Two tubes at the rear of a mower's cage end at the chassis, and the cage must come off for engine work. Design the foot for these tubes: 120 a year.

Datum is the tube's axis where it meets the chassis. The tube is steel, 32 mm in diameter with a 2.5 mm wall, and arrives square to an upright wall 10 mm thick. The wall reaches 25 mm above and below the axis, and has M10 threads 38 mm to each side of it. Bolts are M10 x 20, tightened from the tube's side with a socket.

The tube helps to carry the fuel tank and a guard. In jolts that is about 0.2 kN up or down, 200 mm behind the wall. The cage is washed before it is coated, and no water may stay in the tubes.

The foot is a flat flange, laser-cut from 8 mm S235 and welded to the tube's end. It is 108 x 50 mm: as high as the wall, and 16 mm longer than the bolt centres at each end.

The jolt makes 0.2 kN x 200 mm = 40 Nm. The flange tips on its edge, 25 mm from the bolts, so they pull with 1.6 kN together. Half of that, 22 mm from the tube, bends the plate with 18 Nm. At 50 x 8 mm this is about 33 MPa.

The bolts stand 22 mm from the tube's wall, which leaves room for a socket. Their 11 mm holes let the cage shift a little to find its threads. With 8 mm of plate, an M10 x 20 bolt goes through all of the wall.

A third 11 mm hole in the middle drains the tube after washing, once the cage is tipped forward.

The part in build123d (millimetres):

```python
"""Loop plate."""

from build123d import *

CLEAR = {6: 6.6, 8: 9, 10: 11, 12: 13.5, 16: 17.5}  # clearance holes, ISO 273 medium
TUB_END_H = 50
LOOP_PLATE_T = 8
LOOP_BOLT_Y = 38


def holes(d, *points):
    with Locations(*[(p[0], p[1]) for p in points]):
        Circle(d / 2, mode=Mode.SUBTRACT)


with BuildPart() as plate:
    with BuildSketch(Plane.YZ):
        RectangleRounded(2 * LOOP_BOLT_Y + 32, TUB_END_H, 8)
        holes(CLEAR[10], (-LOOP_BOLT_Y, 0), (LOOP_BOLT_Y, 0))
        holes(11, (0, 0))  # drain
    extrude(amount=LOOP_PLATE_T)

result = plate.part
```
